Above the battery of a driverless forklift, a shelf carries the oil tank and the control electronics; 100 are needed a year. Measure from the truck's centre line, the bulkhead's front face and the shelf's top. It spans between side panels at ±535 and ends at the front cover's plane, 318 forward, where three M6 screws enter at x -420, 0 and 420, 22 below the top. The full tank weighs 32 kg, centred at (380, 155), with M6 screws at (243, 235) and (517, 235) and a drain plug at (380, 225) that is undone from below. Two 16 mm battery leads rise at (-270, 133), with a 12 mm charging lead and a 6 mm signal lead beside them. Four control units and a fan bracket take 14 M6 screws; a circuit board takes six M4 round (10, 238), on a 70 × 90 grid. The battery's lifting ears reach to 89 below the top.

I make it from one 6 mm S235 sheet, cut flat with all but five of its holes and bent once. It is welded to the bulkhead and both side panels, so only the front edge is free. That edge turns down 36 mm, which stiffens it and gives the front cover a face to screw to. It still clears the battery's ears by 53 mm.

Six millimetres is one diameter of thread for the M6 screws, so the units are fixed from above without nuts that nobody could reach over the battery. Strength is no problem: if the tank hung from the bulkhead alone, over its own 234 mm of width, 314 N × 155 mm / 1,404 mm³ gives 35 MPa.

A 60 mm hole passes both battery leads and the two thinner ones with room for a grommet. A 40 mm hole under the tank lets a socket reach the drain plug. Five M6 holes lie too near the bend to stay round if they were cut in the flat: the cover's three, whose edges are 6 mm below its end, and the vehicle computer's front two, at x -463 and -277, whose edges are 3 mm behind its start. Two thicknesses, 12 mm, are wanted, so these five are drilled and tapped after bending.

The model, in CadQuery:

```python
"""Shelf.

x runs to the truck's right from its centre line, y forward with the bulkhead's front face at 452, z up from the shelf's top.
"""

import cadquery as cq

BOTH = (-1, 1)


def corners_of(length, width):
    return [(a * length / 2, b * width / 2) for b in BOTH for a in BOTH]


def shifted(centre, points):
    return [(centre[0] + u, centre[1] + v) for u, v in points]


BODY_HALF, WALL = 545, 10
INNER_HALF = BODY_HALF - WALL
BULKHEAD_Y = 440
BULKHEAD_T = 12
BAY_Y = BULKHEAD_Y + BULKHEAD_T
SHELF_Z = 864
SHELF_T = 6
BEND_R = 2 * SHELF_T + 1
FRONT_Y = 770
FRONT_SCREWS = [(x, z) for z in (842, 1232) for x in (-420, 0, 420)]
WAY_D = 40
TANK_X = 380
TANK_Y = 607.5
TANK_SCREWS = [(-137, 80), (137, 80)]
DRAIN_AT = (0, 70)
FUSE_BLOCK = (108, 70, 33)
COMPUTER = (200, 120, 60)
SAFETY = (120, 100, 70)
RELAY = (100, 50, 70)
SHELF_UNITS = {"Vehicle computer": (COMPUTER, -370, 698), "Safety controller": (SAFETY, -185, 698), "Branch fuses": (FUSE_BLOCK, -125, 585), "Valve relay": (RELAY, 160, 720)}
BOARD_AT = (10, 690)
BOARD_SCREWS = [(x, y) for x in (-70, 0, 70) for y in (-45, 45)]
FAN_FOOT_SCREWS = [(-486, 520), (-486, 586)]
BATTERY_HOLE = (-270, 585)
BATTERY_HOLE_D = 60


def unit_screws(size):
    """Large units have four feet, small ones two."""
    length, width, _ = size
    return corners_of(length - 14, width - 14) if width >= 100 else [(s * (length / 2 - 7), 0) for s in BOTH]


def make_shelf():
    # Bent sheet, drawn in (y, z)
    shelf = (
        cq.Workplane("YZ")
        .moveTo(FRONT_Y, -36)
        .lineTo(FRONT_Y, -BEND_R)
        .tangentArcPoint((FRONT_Y - BEND_R, 0), relative=False)
        .lineTo(BAY_Y, 0)
        .lineTo(BAY_Y, -SHELF_T)
        .lineTo(FRONT_Y - BEND_R, -SHELF_T)
        .tangentArcPoint((FRONT_Y - SHELF_T, -BEND_R), relative=False)
        .lineTo(FRONT_Y - SHELF_T, -36)
        .close()
        .extrude(INNER_HALF, both=True)
    )

    # Holes through the shelf
    shelf = (
        shelf.copyWorkplane(cq.Workplane("XY"))
        .pushPoints([point for size, x, y in SHELF_UNITS.values() for point in shifted((x, y), unit_screws(size))] + FAN_FOOT_SCREWS)
        .hole(6)
        .pushPoints(shifted((TANK_X, TANK_Y), TANK_SCREWS))
        .hole(6)
        .pushPoints(shifted(BOARD_AT, BOARD_SCREWS))
        .hole(4)
        .pushPoints([BATTERY_HOLE])
        .hole(BATTERY_HOLE_D)
        .pushPoints(shifted((TANK_X, TANK_Y), [DRAIN_AT]))
        .hole(WAY_D)
    )

    # Screws through the front flange
    return (
        shelf.copyWorkplane(cq.Workplane("XZ", origin=(0, FRONT_Y, 0)))
        .pushPoints([(x, z - SHELF_Z) for x, z in FRONT_SCREWS[:3]])
        .circle(6 / 2)
        .cutBlind(SHELF_T)
    )


result = make_shelf()
```
